Last gear of a toy's drive: it takes the turn from an upright spindle to a level axle and slows it 1.5 to 1. Datum: the crossing of the two axes; mm.

- Spindle pinion: 10 teeth, module 0.5, 20°, profile shift +0.35, tip diameter 6.2, from 2.7 to 7.2 above the axle.
- Axle: 2 mm steel. The gear has to drive it.
- Wheels: pressed onto the same axle from both ends, inner faces to stand 4.45 to either side of the crossing.
- Housing floor: 5.4 below the axle beside the pinion.

Children hold the wheels while the motor runs. The stalled spindle then gives 84 mN m, and no tooth may break. It runs in grease, and we need 100,000 a year.

Stall decides the teeth: 84 mN m at the pinion's 2.5 mm pitch radius is 34 N. The ratio asks for 15 crown teeth. The floor lets the gear be only 10.3 mm across, and toward the axle the teeth grow thin, so just 1.3 mm of useful length remains, from radius 3.7 to 5. I add a short ramp at each tooth's inner end to prop it where it is weakest. I estimate failure near 125 mN m, which a stall test must confirm.

Acetal suits it: tough, slippery and moulded to its final tooth form.

A hub runs from the disc past the crossing to the other side, 8.9 mm in all. The wheels are pressed home against its two ends, which sets their spacing without a gauge or spacers. It is 4.4 mm across at most and so passes 0.5 mm under the pinion. The 1.95 mm bore grips the axle.

CAD program (CadQuery, mm):

```python
"""Axle gear. The wheels are pressed home against its back and the end of its hub."""

from math import acos, cos, pi, radians, tan
import cadquery as cq

DRAFT = 1
PRESS_D = 1.95
WHEEL_Y = 4.45
MODULE, PRESSURE, SHIFT, BACKLASH = 0.5, radians(20), 0.35, 0.05
PINION = 10
AXLE_CROWN = 15
CROWN_TIP, CROWN_ROOT, CROWN_BACK = 2.35, 3.25, 4.45  # from the axis of the pinion that drives it
AXLE_CROWN_FACE = (3.7, 4, 4.5, 5)
AXLE_CROWN_TOE = (3.1, 3.15, 0.15, 0.35)  # radius, height and half widths at the foot of the ramp that props a tooth's thin inner end


def lean(height, draft=DRAFT):
    return abs(height) * tan(radians(draft))


def turned(*points):
    """A section (r, z) revolved about an upright axis."""
    return cq.Workplane("XZ").polyline(points).close().revolve(360, (0, 0, 0), (0, 1, 0))


def pillar(d, z0, z1, draft=DRAFT):
    return turned((0, z0), (d / 2, z0), (d / 2 - lean(z1 - z0, draft), z1), (0, z1))


def involute(angle):
    return tan(angle) - angle


def tooth_half(teeth, shift, r):
    """Half the angle that a tooth spans at radius r."""
    pitch_r = MODULE * teeth / 2
    thick = MODULE * (pi / 2 + 2 * shift * tan(PRESSURE)) - BACKLASH
    return thick / (2 * pitch_r) + involute(PRESSURE) - involute(acos(min(pitch_r * cos(PRESSURE) / r, 1)))


def crown_section(teeth, r):
    """Radius, height of the tip, and half widths at tip and root of a face gear's tooth: its flanks open with the radius."""
    rolling = r * PINION / teeth
    flank = acos(MODULE * PINION / 2 * cos(PRESSURE) / rolling)
    half = pi * r / teeth - rolling * tooth_half(PINION, SHIFT, rolling) - BACKLASH
    return r, CROWN_TIP, *(min(half + (z - rolling) * tan(flank), 0.44 * 2 * pi * r / teeth) for z in (CROWN_TIP, CROWN_ROOT + 0.05))


def crown_wheel(teeth, radii, *toe):
    """A face gear above a pinion whose axis lies in z = 0. A gap lies on +x."""
    foot = CROWN_ROOT + 0.05
    sections = []
    for r, top, tip, root in (*toe, *(crown_section(teeth, r) for r in radii)):
        corners = [(-tip, top), (tip, top), (root, foot), (-root, foot)]
        sections.append(cq.Wire.makePolygon([cq.Vector(r, y, z) for y, z in corners], close=True))
    tooth = cq.Solid.makeLoft(sections, True)
    ring = (
        cq.Workplane("XY")
        .polarArray(0, 180 / teeth, 360, teeth)
        .eachpoint(lambda loc: tooth.moved(loc))
    )
    return (
        cq.Workplane("XY", origin=(0, 0, CROWN_ROOT))
        .circle(radii[-1] + 0.15)
        .extrude(CROWN_BACK - CROWN_ROOT)
        .union(ring)
    )


def shaft_bore(z0, z1, d=PRESS_D):
    lead = 0.15
    return turned((0, z0), (d / 2 + lead, z0), (d / 2, z0 + lead), (d / 2, z1 - lead), (d / 2 + lead, z1), (0, z1))


result = (
    crown_wheel(AXLE_CROWN, AXLE_CROWN_FACE, AXLE_CROWN_TOE)
    .union(pillar(4.4, CROWN_ROOT + 0.5, -WHEEL_Y))
    .cut(shaft_bore(-WHEEL_Y, CROWN_BACK))
)
```
